On a hand-tilted glass lifter, this side plate carries the left-hand links and joins them to a 20 mm base plate. Measured in front of the turning frame's face and up from the hub's axis, a 16 mm pin sits at 37 / 60 and projects outward to a link that pulls with 8.1 kN; another sits at 82 / 11 and projects inward to a link that pushes with 7.7 kN. Both pins have 21 mm countersunk heads. Two 12 mm hardened stop dowels for the lower link stand at 111 / 45 and 43 / -26. The base's side edge, from 1 behind the face to 19 in front and 45 above and below the axis, is welded to the plate's inner face. The frame turns behind it, so stay clear of its face. There are 15 mm of width for the plate. Build 300 a year.

Four pressed-in pins and dowels set the shape. I use 15 mm S355, laser-cut, and weld it to the base before reaming, so that welding can't pull the bores out of line with the opposite plate.

The upper pin's countersink is on the inner face and the lower one's on the outer, since each head lies opposite its link. Past the countersink a pin bears on about 12.5 mm of plate: 8.1 kN / (16 × 12.5) = 41 MPa on average. The link pulls about 6 mm outside the plate, 12.25 mm from the middle of that seat, and so tips the pin: 6 × 8.1 kN × 12.25 / (16 × 12.5²) = 238 MPa more at the seat's end. Together that is about 280 MPa, below the 355 MPa yield of S355. The outline keeps at least 28 mm from the upper pin's centre to an edge, and about 20 mm from the dowels'. The dowel holes are 11.98 mm for a press fit.

The rear edge stops 5 mm in front of the frame. That clears the turning frame and leaves a 6 mm step to the base's back face for a fillet weld.

The part in build123d (millimetres):

```python
"""Left cheek. Origin on the level of the hub's axis, in the plane of the frame's face and in the plate's outer face.
X points toward the frame, so distances in front of its face are negative; Y points up and Z inward."""

import math
from build123d import *

def polar(length, angle, start=(0, 0)):
    return start[0] + length * math.cos(math.radians(angle)), start[1] + length * math.sin(math.radians(angle))


PLATE_T = 15
TILT = 90
UPPER_L, UPPER_ANGLE, LOWER_L, LOWER_ANGLE = 205, -35, 170, -15
FORK_UPPER, FORK_LOWER = (-205, 178), (-246, 55)
CHEEK_UPPER, CHEEK_LOWER = polar(UPPER_L, UPPER_ANGLE, FORK_UPPER), polar(LOWER_L, LOWER_ANGLE, FORK_LOWER)
LINK_W = 38
PIVOT_D = 16
PIVOT_HEAD = 21
STOP_D = 12
STOP_HOLE = 11.98
STOP_RADIUS = 45
FLAT_STOP_RADIUS = 53  # the left cheek's second dowel
CHEEK_OUTLINE = [(-105, -45), (-5, -45), (-5, 70), (-22, 86), (-155, 120)]
CHEEK_CORNER_R = 4


def link_swings(tilt):
    """The angles by which the upper and the lower link have risen at that tilt."""
    carrier = Vector(CHEEK_UPPER) - Vector(CHEEK_LOWER)
    carrier = carrier.rotate(Axis.Z, -tilt)
    span = Vector(FORK_LOWER) + carrier - Vector(FORK_UPPER)
    corner = math.acos((UPPER_L**2 + span.length**2 - LOWER_L**2) / (2 * UPPER_L * span.length))
    upper = math.degrees(math.atan2(span.Y, span.X) + corner)
    lower = Vector(polar(UPPER_L, upper, FORK_UPPER)) - carrier - Vector(FORK_LOWER)
    return upper - UPPER_ANGLE, math.degrees(math.atan2(lower.Y, lower.X)) - LOWER_ANGLE


UPPER_SWING, LOWER_SWING = link_swings(TILT)
QUADRANT_SWEEP = TILT + LOWER_SWING
STOP_ANGLE = 180 - math.degrees(math.asin((LINK_W + STOP_D) / 2 / STOP_RADIUS))
STOP = polar(STOP_RADIUS, STOP_ANGLE + LOWER_ANGLE, CHEEK_LOWER)
FLAT_STOP = polar(FLAT_STOP_RADIUS, 180 + LOWER_ANGLE + QUADRANT_SWEEP + math.degrees(math.asin((LINK_W + STOP_D) / 2 / FLAT_STOP_RADIUS)), CHEEK_LOWER)


def aim(at, along, across=None):
    return Location(Plane(origin=at, z_dir=along, x_dir=across))


def pivot_hole(at, head_z, way):
    """A reamed seat through a plate, countersunk for the pin's head at head_z."""
    with Locations(aim((*at, head_z), (0, 0, way))):
        CounterSinkHole(PIVOT_D / 2, PIVOT_HEAD / 2, 2 * PLATE_T, counter_sink_angle=90)


def cheek_outline():
    with BuildSketch() as outline:
        Polygon(*CHEEK_OUTLINE, align=None)
        fillet(outline.vertices(), CHEEK_CORNER_R)
    return outline.sketch


def cheek(inside, outside):
    """inside, outside: the heights of its two faces."""
    way = 1 if outside > inside else -1
    with BuildPart() as part:
        extrude(cheek_outline(), PLATE_T)
        pivot_hole(CHEEK_UPPER, inside, -way)
        pivot_hole(CHEEK_LOWER, outside, way)
        with Locations(STOP):
            Hole(STOP_HOLE / 2)
    return part.part


with BuildPart() as part:
    add(cheek(PLATE_T, 0))
    with Locations(FLAT_STOP):
        Hole(STOP_HOLE / 2)

result = part.part
```
